- Right wall of a white drawer box, 415 mm deep and 175 mm high, fixed to a desk leg on its outer face.
- Datum: the box's front edge and underside.
- Top, bottom and back panels, each 15 mm thick, are glued to it. So is a corner rail at the lower rear, whose outer face slopes at 52°, from 30.8 mm in along the underside to 39.4 mm up the rear.
- Leg bolts: M6, into screw-in inserts 12 mm across and 12 mm long, at 165.4 mm back and 38.7 mm up, and at 91.5 mm back and 133.3 mm up.
- Drawer slide, 35 mm high, on the inner face; three 6.3 mm Euro screws reach 8.8 mm into the wall, at 37, 165 and 325 mm back, 82 mm up.
- Drawer and contents weigh 12 kg and travel 245 mm.
- Damp-wiped indoors; 300 a year.

This wall is a glued joint on four edges and a mounting plate on both faces. I rout it from 15 mm MDF and lacquer it white. The board is thick enough to take the 12 mm inserts and the slide screws in its faces, where MDF holds better than in its edges.

A rebate 10 mm deep runs along the top, bottom and rear and round the sloping corner. The panels and rail seat in it and are located without a jig, while a 5 mm skin covers their ends. The front edge is left full. The lower rear corner is cut to the rail's 52° slope.

The slide's pilot holes are 5 mm across and 10 mm deep, so 5 mm of board remains and nothing shows outside. The two 9 mm insert holes go right through, and both stay clear of the slide, which covers heights from 64.5 to 99.5 mm.

The model, in CadQuery:

```python
"""Right box side. x runs forward from the rear edge, y up from the underside, z inward from the outer face."""

from math import cos, radians, sin, tan
import cadquery as cq

HEIGHT = 750
GLASS_T = 12
PAD_H = 3
PLATE_L = 75
PLATE_W = 25
PLATE_T = 4
TUBE_W = 50
TUBE_H = 15
SLOPE = 52  # of the legs, to the floor
TOP_SPREAD = 550  # between rear and front plates
SIN, COS, TAN = sin(radians(SLOPE)), cos(radians(SLOPE)), tan(radians(SLOPE))
PLATE_Z = HEIGHT - GLASS_T - PAD_H - PLATE_T
CROSS_X = (PLATE_W - PLATE_L) / 4  # the glass overhangs front and rear plates alike
CROSS_Z = PLATE_Z - TOP_SPREAD / 2 * TAN
REAR_AT = 180
SIDE_BOLTS = (210, 330)  # up the right edge leg, into the box's side
BOX_D = 415
BOX_H = 175
BOARD = 15
REBATE = 10
BEVEL_X, BEVEL_Z = TUBE_W * COS, TUBE_W * SIN
RAIL_W, RAIL_H = 40, 50  # corner rail behind the bevel
BOX_X = CROSS_X - (REAR_AT + TUBE_W / 2) * COS + TUBE_H / 2 * SIN
BOX_Z = CROSS_Z + (REAR_AT - TUBE_W / 2) * SIN + TUBE_H / 2 * COS
SIDE_MOUNTS = [(CROSS_X + up * COS - BOX_X, CROSS_Z + up * SIN - BOX_Z) for up in SIDE_BOLTS]
MDF_PILOT = 9
BOX_OUTLINE = [(BEVEL_X, 0), (BOX_D, 0), (BOX_D, BOX_H), (0, BOX_H), (0, BEVEL_Z)]
BOX_INSIDE = [(BOX_D, BOX_H - BOARD), (BOARD, BOX_H - BOARD), (BOARD, RAIL_H), (RAIL_W, BOARD), (BOX_D, BOARD)]
SLIDE_CX = (35, 163, 323)
SETBACK = 2  # of the rails behind the box's front edge
PILOT_D = 5
PILOT_DEPTH = 10
TRAY_H = 110
TRAY_Z = 27
SLIDE_Z = TRAY_Z + TRAY_H / 2


def box_side():
    return (
        cq.Workplane("XY")
        .polyline(BOX_OUTLINE).close()
        .extrude(BOARD - REBATE)
        .polyline(BOX_INSIDE).close()  # rebated round four edges
        .extrude(BOARD)
        .faces(">Z").workplane(origin=(0, 0, BOARD))
        .pushPoints([(BOX_D - SETBACK - x, SLIDE_Z) for x in SLIDE_CX])
        .hole(PILOT_D, PILOT_DEPTH)
    )


result = (
    box_side()
    .faces(">Z").workplane(origin=(0, 0, BOARD))
    .pushPoints(SIDE_MOUNTS)
    .hole(MDF_PILOT)  # for the inserts that the edge leg's bolts enter
)
```
